- Holds a small roller against which a soccer ball comes to rest, under the front of a robot.
- Datum: the front one of two M4 through-screws in a 4 mm base plate, at the plate's underside. The second screw is 11 mm behind it. "Forward" runs along the line of the screws.
- Roller: ball bearing 6 x 19 x 6 mm, axle horizontal and pointing forward, 24 mm to the right of the screw line and 21 mm below the plate. A 1.5 mm spacer ring lies behind it; the spacer's rear face is 14 mm forward of the datum.
- Left of the screw line, a wheel's rim turns 15 mm away.
- A fast pass pushes the roller with 144 N to the left and 92 N down.
- Dusty floors, wiped damp; dirt rubs on the part.
- Five a year.

A flat foot under the plate and an upright face for the axle make a simple angle: one laser-cut blank, bent once. I use 3 mm stainless 304, which needs no coating where dirt rubs.

The leg stands square to the axle, so the ball pushes it in its own plane, where it is stiff. It starts 22 mm wide at the foot and reaches sideways to a nose of 8 mm radius round a 6.4 mm axle hole. The foot's edge stays 4 mm clear of the wheel.

The weak place is the foot ahead of the front screw, which the push tries to twist: 24 x 92 + 21 x 144 = 5,200 N mm. On 22 x 3 mm that is about 86 MPa of shear, against some 118 at yield. The foot is 32 mm long and has two 4.5 mm holes. The inner bend radius equals the thickness.

The model, in CadQuery:

```python
"""Left guide bracket, drawn upside down: x points forward, y to the right, z down from the plate's underside.
The origin is 14 mm forward of the front screw, on the leg's front face."""

import math

import cadquery as cq

CLEAR = {3: 3.4, 4: 4.5, 5: 5.5, 6: 6.4, 8: 8.5}  # clearance holes
GUIDE_REACH = 24
GUIDE_DROP = 21
GUIDE_T, GUIDE_R, GUIDE_W, GUIDE_FOOT, GUIDE_NOSE = 3, 3, 22, 32, 8
GUIDE_HOLES = [(-14, 0), (-25, 0)]


def bent_foot(length, width, t, r):
    """Foot and bend of a sheet angle whose leg rises with its outer face on x = 0."""
    c = r + t
    s = math.sqrt(0.5)
    return (
        cq.Workplane("XZ")
        .moveTo(-length, 0)
        .lineTo(-c, 0)
        .threePointArc((-c + c * s, c - c * s), (0, c))
        .lineTo(-t, c)
        .threePointArc((-c + r * s, c - r * s), (-c, t))
        .lineTo(-length, t)
        .close()
        .extrude(width / 2, both=True)
        .edges("|Z")
        .edges("<X")
        .fillet(3)
    )


side = 1

low = GUIDE_R + GUIDE_T
top = GUIDE_DROP + GUIDE_NOSE
leg = (
    cq.Workplane("YZ")
    .moveTo(-side * GUIDE_W / 2, low)
    .lineTo(side * GUIDE_W / 2, low)
    .lineTo(side * GUIDE_W / 2, low + 4)
    .lineTo(side * GUIDE_REACH, GUIDE_DROP - GUIDE_NOSE)
    .threePointArc((side * (GUIDE_REACH + GUIDE_NOSE), GUIDE_DROP), (side * GUIDE_REACH, top))
    .lineTo(-side * (GUIDE_W / 2 - GUIDE_NOSE), top)
    .tangentArcPoint((-side * GUIDE_W / 2, top - GUIDE_NOSE), relative=False)
    .close()
    .moveTo(side * GUIDE_REACH, GUIDE_DROP)
    .circle(CLEAR[6] / 2)
    .extrude(-GUIDE_T)
)
holes = cq.Workplane("XY").pushPoints(GUIDE_HOLES).circle(CLEAR[4] / 2).extrude(GUIDE_T)
bracket = bent_foot(GUIDE_FOOT, GUIDE_W, GUIDE_T, GUIDE_R).union(leg).cut(holes)

result = bracket
```
